A short roller guide has two rows of rollers in plastic cages, one on each side of a steel rail. The cages can creep lengthwise. Something on each end of the rail must stop them.

Requirements, from the point on the rail's end face midway between the centre lines of the two roller rows:
- Two M3 threads in the rail at x ±5.5, 5 mm deep.
- Each cage ends in a pad between 8.8 and 12.4 mm from the middle, level with that point. A creeping cage may push with 85 N, away from the rail.
- Moving guides pass at x ±11.2, and the table's deck passes 4.5 mm below.
- At the front, an end plate with a window 21.5 mm wide slides over the part. A tool on that plate may come within 7 mm of the rail's end.
- Greased, indoors.
- 6,000 a year.

A flat plate does this, so I stamp it from 2 mm stainless 304, which needs no plating. At 6,000 a year a small blanking tool pays.

It is 20 mm wide. That catches 1.2 mm of each cage pad and leaves 1.2 mm to the guides that slide past. The height of 8.4 mm keeps 0.3 mm to the table's deck, and 1 mm corner radii finish the outline.

The two holes are countersunk to 6.2 mm after blanking, so the M3 heads lie flush and stay clear of a tool in front. The weakest section runs through these holes. The cage pushes about 4 mm outside them: 85 × 4 / 2.15 mm³ is about 160 MPa, below the yield of the sheet.

CAD program (build123d, mm):

```python
"""Roller stopper."""

from build123d import *

CLEARANCE = {3: 3.4, 4: 4.5, 5: 5.5}
RAIL_W = 20
STOPPER_H, STOPPER_T, STOPPER_R, STOPPER_XS, STOPPER_SINK = 8.4, 2, 1, (-5.5, 5.5), 6.2
UP = (0, 0, 0)


def facing(way, points):
    return Locations(*[Location(point, way) for point in points])


with BuildPart() as stopper:
    with BuildSketch():
        RectangleRounded(RAIL_W, STOPPER_H, STOPPER_R)
    extrude(amount=STOPPER_T)
    with facing(UP, [(x, 0, STOPPER_T) for x in STOPPER_XS]):
        CounterSinkHole(CLEARANCE[3] / 2, STOPPER_SINK / 2, STOPPER_T, 90)

result = stopper.part
```
